The battery pack of our robot vacuum rattles unless something takes up the play in its bay. It's put in from below, and a cover then closes the bay.

The pack weighs 395 g. It's 136 mm long, 38 mm front to back and 38 mm high, with its long edges rounded to 9.3 mm radius. There's 2.1 mm free above it and 2.1 mm in front. On top, near the rear edge, a 13 × 5 mm plug stands up; its front side is 11.7 mm behind the pack's middle line. Fill both gaps, preferably with the same piece, so 100,000 a year for 50,000 robots. It should hold the pack still over door sills and knocks, allow for the pack's tolerance, and go in without tools.

The pack varies in size and must not be squeezed hard, so a soft foam strip suits better than moulded ribs.

The strip is 3 mm thick. In a 2.1 mm gap it is squeezed 30 % and presses with about 4 kPa. At 110 × 16 mm that's 0.004 × 1,760 = 7 N, against the pack's weight of 3.9 N. It holds up to about 1.8 g before the pack moves further into the foam.

The rounded edges leave flats about 19 mm wide on top and in front, so 16 mm lies fully on either one. On top it stays 3.7 mm clear of the plug. One size therefore does both places.

It's cut from sheet with a steel-rule die and glued to the pack beforehand, so that it goes in with it. Corners have 1 mm radii.

The part in CadQuery (millimetres):

```python
"""Battery pad."""

import cadquery as cq

GASKET_T = 3

w = 110
h = 16
t = GASKET_T

result = (
    cq.Workplane("XY")
    .rect(w, h)
    .extrude(t)
    .edges("|Z")
    .fillet(1)
)
```
